Datum: drum centre at desk level; x right, y back, z up.
- Closes a 65 mm toy drum from below and carries its spring motor and front wheel.
- Shell: rim at z 3.4, inner radius 31. Three screw bosses end at z 14, radius 25.3, at 48°, 132° and 270°, for 2 x 6 screws. A slot at +x, 3.6 wide at the rim, narrows to 2.6 at a 2 mm shaft at z 13; close it below the shaft.
- Motor: x ±11.5, y −7.4 to 24, base z 3.7; a belly spans y 2.6 to 18 at the base and reaches down to z 1.5. The shell holds it down.
- Wheels, 15 across, axis y 7.2, z 7.5: 4.4 wide at x −23, 3 wide at x 17. The second is loose; its hub ends at x 19.4.
- Front wheel, 10 x 3, on a loose 1.5 x 10 pin at y −15.5, z 5, turned 11°; the shell covers the pin.
- The toy mustn't tip. 50 N hand load, 850 mm falls.
- 50,000 a year.

One ABS moulding does all these jobs, so nothing but screws is added. The floor is 1.2 mm thick, with a window for the motor's belly and slots that leave 0.7 mm beside each wheel.

Brackets 4 mm high hold the motor's ends with 0.1 mm of play a side. A step rises 1 mm above the floor, 0.25 mm inside the shell's rim, and centres it. A tab rises to z 11.6 and closes the slot just under the shaft, with a gusset behind it.

The screw wells rise to z 14 with 1.2 mm under the head, so a 6 mm screw has 4.8 mm in its boss. A cheek at x 19.6 keeps the loose wheel on its axle with 0.2 mm to spare. Open-topped lugs take the front pin from above and stand 3.4 mm apart, which also guides the wheel. Three pads end 1 mm above the desk and catch the toy when it rocks.

The part in CadQuery (millimetres):

```python
"""Bottom plate."""

import math
import cadquery as cq


def sin(degrees):
    return math.sin(math.radians(degrees))


def cos(degrees):
    return math.cos(math.radians(degrees))


def tan(degrees):
    return math.tan(math.radians(degrees))


def polar(radius, degrees, centre=(0, 0)):
    return (centre[0] + radius * cos(degrees), centre[1] + radius * sin(degrees))


DRUM_R, DRUM_TOP, LOW_EDGE_R = 32.5, 22, 3
UNDERSIDE = 2.5  # ground clearance
DRAFT, FIT, WHEEL_ROOM = 0.6, 0.1, 0.7  # degrees; play a side at locating faces; room round the wheels
SHELL_WALL, PLATE_T, RIB_T, FOOT_R = 1.5, 1.2, 1.1, 0.4  # FOOT_R: at the foot of ribs, bosses and hubs
RIM_Z, STEP_H, STEP_PLAY = 3.4, 1, 0.25  # the seam lies under the lower edge, with a locating step inside it
WIDEST_Z, CEILING, FLOOR = UNDERSIDE + LOW_EDGE_R, DRUM_TOP - SHELL_WALL, UNDERSIDE + PLATE_T
SEAM_Z = RIM_Z - FIT
SCREW_HOLE_D = 2.4
WELL_D = 4.4
WELL_TOP = 14  # where the plate's wells meet the shell's bosses
SCREWS = [polar(25.3, a) for a in (48, 132, 270)]
PADS, PAD_D, PAD_H = [polar(26, a) for a in (215, 325, 90)], 3.4, 1.5  # anti-tip pads
CRADLE_H, CRADLE_GRIP = 4, 3.5
KNOB_Z = 13
SLOT_R, SLOT_DRAFT, TAB_TOP = 1.3, 3, 11.6  # the wall's slot for the shaft and the tab that closes it
GUSSET_L, GUSSET_TOP = 6, 11  # behind the tab
CASE_WALL, GEAR_ROOM, SPRING_ROOM, PARTITION_T = 1.1, 13.2, 6.4, 1.2
GEAR_FACE, SPRING_FLOOR = GEAR_ROOM + CASE_WALL, -PARTITION_T - SPRING_ROOM
SPRING_FACE = SPRING_FLOOR - CASE_WALL
MOTOR_HALF = (GEAR_FACE - SPRING_FACE) / 2
MOTOR_TOP = CEILING - FIT
MOTOR_BACK = 24
BELLY_R = 6
MOTOR_FRONT = KNOB_Z - MOTOR_TOP
FLOAT, LEAD = 0.15, 0.3  # room at each end of the front wheel's pin; lead-in
MODULE = 0.4
AXLE_TEETH = 21
PINION_TEETH = 10
ESCAPE_GAP = MODULE * (AXLE_TEETH + PINION_TEETH) / 2
TYRE_D = 15
AXLE_Y = 7.2
AXLE_AT = (AXLE_Y, TYRE_D / 2)
BELLY_AT = (AXLE_Y + ESCAPE_GAP / 2, AXLE_AT[1])
DRIVE_X = -23
IDLE_X = 17
TYRE_W = 2.6
FLANGE_T = 0.9
WHEEL_HALF = TYRE_W / 2 + FLANGE_T
IDLE_W = 3
IDLE_BOSS_H = 0.9
IDLE_PLAY = 0.2
CHEEK_L = 4
CHEEK_TOP = 10
STEER_Y = -15.5
STEER_SKEW = 11
STEER_D = 10
STEER_W = 3
STEER_PLAY = 0.2
PIN_D, PIN_L = 1.5, 10  # dowel pin ISO 2338
STEERING = cq.Plane(origin=(0, STEER_Y, 0), xDir=(cos(STEER_SKEW), sin(STEER_SKEW), 0), normal=(0, 0, 1))


def level(z):
    """A horizontal workplane at that height."""
    return cq.Workplane("XY", origin=(0, 0, z))


def round_piece(*points):
    """A round piece about Z, from half its section as (radius, z)."""
    return cq.Workplane("XZ").polyline(points).close().revolve(360, (0, 0, 0), (0, 1, 0))


def flared(width, length, y, draft):
    """Room for the cradle's cuts, which widens upwards from the floor."""
    spread = 2 * CRADLE_H * tan(draft)
    return (
        cq.Workplane("XY", origin=(0, y, FLOOR))
        .rect(width, length)
        .workplane(offset=CRADLE_H)
        .rect(width + spread, length + spread)
        .loft()
    )


step_r, step_top = DRUM_R - SHELL_WALL - STEP_PLAY, FLOOR + STEP_H

drum = (
    cq.Workplane("XZ")
    .moveTo(0, UNDERSIDE)
    .lineTo(DRUM_R - LOW_EDGE_R, UNDERSIDE)
    .threePointArc(polar(LOW_EDGE_R, -45, (DRUM_R - LOW_EDGE_R, WIDEST_Z)), (DRUM_R, WIDEST_Z))
    .lineTo(DRUM_R - (DRUM_TOP - WIDEST_Z) * tan(DRAFT), DRUM_TOP)
    .lineTo(0, DRUM_TOP)
    .close()
    .revolve(360, (0, 0, 0), (0, 1, 0))
)
plate = drum.intersect(cq.Workplane("XY").circle(DRUM_R).extrude(SEAM_Z))
plate = plate.union(
    round_piece(
        (0, SEAM_Z), (step_r, SEAM_Z), (step_r, step_top - LEAD), (step_r - LEAD, step_top),
        (step_r - RIB_T, step_top), (step_r - RIB_T - FIT, FLOOR), (0, FLOOR),
    )
)

# the tab that closes the knob's slot
high, low = (SLOT_R - FIT + (KNOB_Z - z) * tan(SLOT_DRAFT) for z in (TAB_TOP, UNDERSIDE))
outline = (
    cq.Workplane("YZ", origin=(DRUM_R - 2 * SHELL_WALL, 0, 0))
    .polyline([(-low, UNDERSIDE), (low, UNDERSIDE), (high, TAB_TOP), (-high, TAB_TOP)])
    .close()
    .extrude(3 * SHELL_WALL)
)
tab = drum.cut(
    round_piece((0, UNDERSIDE), (step_r - LEAD - FIT, UNDERSIDE), (step_r, KNOB_Z), (0, KNOB_Z))
).intersect(outline)
plate = plate.union(tab)

# screw wells
plate = plate.union(
    level(FLOOR).pushPoints(SCREWS).circle(WELL_D / 2 + PLATE_T).extrude(WELL_TOP - FLOOR, taper=DRAFT)
)
plate = plate.cut(
    level(UNDERSIDE).pushPoints(SCREWS).circle(WELL_D / 2).extrude(WELL_TOP - PLATE_T - UNDERSIDE, taper=DRAFT)
)
plate = plate.edges(
    cq.selectors.BoxSelector(
        (-DRUM_R, -DRUM_R, FLOOR - FIT), (DRUM_R, DRUM_R, FLOOR + FIT), boundingbox=True
    )
).fillet(FOOT_R)
plate = plate.cut(cq.Workplane("XY").pushPoints(SCREWS).circle(SCREW_HOLE_D / 2).extrude(WELL_TOP))

# the cheek outside the idle wheel
cheek = (
    level(FLOOR)
    .moveTo(IDLE_X + IDLE_W / 2 + IDLE_BOSS_H + IDLE_PLAY + CHEEK_L / 2, AXLE_Y)
    .rect(CHEEK_L, RIB_T + LEAD)
    .extrude(CHEEK_TOP - FLOOR, taper=DRAFT)
    .faces(">Z")
    .edges("<X")
    .chamfer(2 * LEAD)
)
plate = plate.union(cheek)

# gusset behind the tab
gusset = (
    level(FLOOR)
    .moveTo(step_r + LEAD - GUSSET_L / 2, 0)
    .rect(GUSSET_L, RIB_T + 2 * FIT)
    .workplane(offset=GUSSET_TOP - FLOOR)
    .moveTo(step_r, 0)
    .rect(2 * LEAD, RIB_T)
    .loft()
)
plate = plate.union(gusset)

# cradle: a bracket round each end of the motor
length, middle = MOTOR_BACK - MOTOR_FRONT + 2 * FIT, (MOTOR_BACK + MOTOR_FRONT) / 2
cradle = (
    level(FLOOR)
    .moveTo(0, middle)
    .rect(2 * (MOTOR_HALF + FIT + RIB_T), length + 2 * RIB_T)
    .extrude(CRADLE_H, taper=DRAFT)
    .cut(flared(2 * (MOTOR_HALF + FIT), length, middle, DRAFT))
    .cut(flared(DRUM_R, length - 2 * CRADLE_GRIP, middle, SLOT_DRAFT))
)
plate = plate.union(cradle)

# openings for the wheels and the motor's belly
for x, half in ((DRIVE_X, WHEEL_HALF), (IDLE_X, IDLE_W / 2)):
    plate = plate.cut(
        level(UNDERSIDE)
        .moveTo(x, AXLE_Y)
        .rect(
            2 * (half + WHEEL_ROOM),
            2 * math.sqrt((TYRE_D / 2 + WHEEL_ROOM) ** 2 - (AXLE_AT[1] - FLOOR) ** 2),
        )
        .extrude(PLATE_T)
        .edges("|Z")
        .fillet(WHEEL_ROOM)
    )
plate = plate.cut(
    level(UNDERSIDE)
    .moveTo(0, BELLY_AT[0])
    .rect(
        2 * (MOTOR_HALF + 2 * FIT),
        ESCAPE_GAP + 2 * math.sqrt((BELLY_R + 2 * FIT) ** 2 - (AXLE_AT[1] - FLOOR) ** 2),
    )
    .extrude(PLATE_T)
)
plate = plate.cut(
    cq.Workplane(STEERING)
    .workplane(offset=UNDERSIDE)
    .rect(STEER_W + 2 * WHEEL_ROOM, STEER_D + WHEEL_ROOM + LEAD)
    .extrude(PLATE_T)
    .edges("|Z")
    .fillet(WHEEL_ROOM)
)

# lugs for the steering pin, which reach in to the wheel's hub
lug_in, lug_out = STEER_W / 2 + STEER_PLAY, PIN_L / 2 + FLOAT + RIB_T
lug_x = (lug_in + lug_out) / 2
plate = plate.union(
    cq.Workplane(STEERING)
    .workplane(offset=FLOOR)
    .pushPoints([(-lug_x, 0), (lug_x, 0)])
    .rect(lug_out - lug_in, PIN_D + FIT + 2 * RIB_T)
    .extrude((STEER_D + PIN_D) / 2 - FLOOR, taper=DRAFT)
)
plate = plate.cut(
    cq.Workplane(STEERING)
    .workplane(offset=(STEER_D - PIN_D) / 2)
    .rect(PIN_L + 2 * FLOAT, PIN_D + FIT)
    .extrude(PIN_D)
)

# anti-tip pads
pad = (
    cq.Workplane(obj=cq.Solid.makeCone(PAD_D / 2 - PAD_H * tan(15), PAD_D / 2, PAD_H))
    .edges("<Z")
    .fillet(PAD_H / 2)
)
for x, y in PADS:
    plate = plate.union(pad.translate((x, y, UNDERSIDE - PAD_H)))

result = plate
```
